Two parallel members run fore and aft through a quadcopter's body and carry its front and rear cross tubes; design one, 200 a year. Measured from its middle, each end enters a slit clamp socket of 30.1 mm bore, with its mouth at 354 mm and its floor at 392 mm, and with two opposed 3.3 mm holes, top and bottom, at 365 mm. Clamps 19 mm long with a 30 mm bore grip it at -93, 15 and 123 mm. Each end sees 82 N upward at 412 mm in flight and 400 N in a hard landing. Three leads of up to 3.5 mm for each end must enter from the body's inner side, between the clamps, through grommets that fit a 14 mm hole. The rotors turn 30 to 35 times a second and must not find the frame in resonance.

The sockets fix the outside at 30 mm and the length at 784 mm, floor to floor, so the wall is the real choice. I take drawn 6061 tube, sawn, drilled in a jig and anodised.

The hard landing bends it most at the front clamp's outer edge: 400 N × 310 mm = 124 N m, over 912 mm³, is 136 MPa against a yield of 276. A thinner wall might carry that, but going from 1.5 to 1 mm loses 30% of the bending stiffness and brings the frame's modes down toward the rotors' speed.

Even 1.5 mm doesn't keep every mode clear. The arms swing at 43 Hz against 35 turns a second in hover with full payload, and the empty frame flaps at 37 Hz against 30. But with about 3 kg of payload under the body the flapping mode meets the hover speed, and there the need is missed. The rotors' unbalance acts across that motion and moves it only a twentieth as much as it would the arms' swing, so I keep the wall on condition that the rotors are balanced. Before the batch is made, a first frame must be hovered with payloads around 3 kg and its shake measured.

The two 14 mm cable ways sit at -55 and 85 mm, between the clamps. They face sideways, where vertical bending stresses the wall least. The 3.3 mm rivet holes lie at top and bottom, but only 47 mm from the load, where the moment is small.

The model, in build123d:

```python
"""Spine tube."""

from build123d import *

CROSS_Y = 412
BODY_Y = 15  # middle clamp, from the tube's middle
TUBE_D, TUBE_WALL = 30, 1.5
SPINE_PORT = 14
SPINE_PORT_Y = 70
RIVET_HOLE = 3.3
TEE_MOUTH = 58
TEE_FLOOR = 20
TEE_PIN = 11
UP = (Align.CENTER, Align.CENTER, Align.MIN)
SIDES = (1, -1)


def rod(at, way, d, length, mode=Mode.ADD):
    with Locations(Plane(at, z_dir=way)):
        Cylinder(d / 2, length, align=UP, mode=mode)


def bore(at, way, d, depth, lead_in=0):
    rod(at, way, d, depth, Mode.SUBTRACT)
    if lead_in:
        with Locations(Plane(at, z_dir=way)):
            Cone(d / 2 + lead_in, d / 2, lead_in, align=UP, mode=Mode.SUBTRACT)


SPINE_SPAN = (TEE_FLOOR - CROSS_Y, CROSS_Y - TEE_FLOOR)
SPINE_HOLES = [(end * (CROSS_Y - TEE_MOUTH + TEE_PIN), (0, 0, side), RIVET_HOLE) for end in SIDES for side in SIDES]
SPINE_HOLES += [(BODY_Y + end * SPINE_PORT_Y, (0, 1, 0), SPINE_PORT) for end in SIDES]
span = SPINE_SPAN
holes = SPINE_HOLES

with BuildPart() as piece:
    with BuildSketch(Plane.YZ.offset(span[0])):
        Circle(TUBE_D / 2)
        Circle(TUBE_D / 2 - TUBE_WALL, mode=Mode.SUBTRACT)
    extrude(amount=span[1] - span[0])
    for x, way, d in holes:
        bore((x, 0, 0), way, d, TUBE_D)

result = piece.part
```
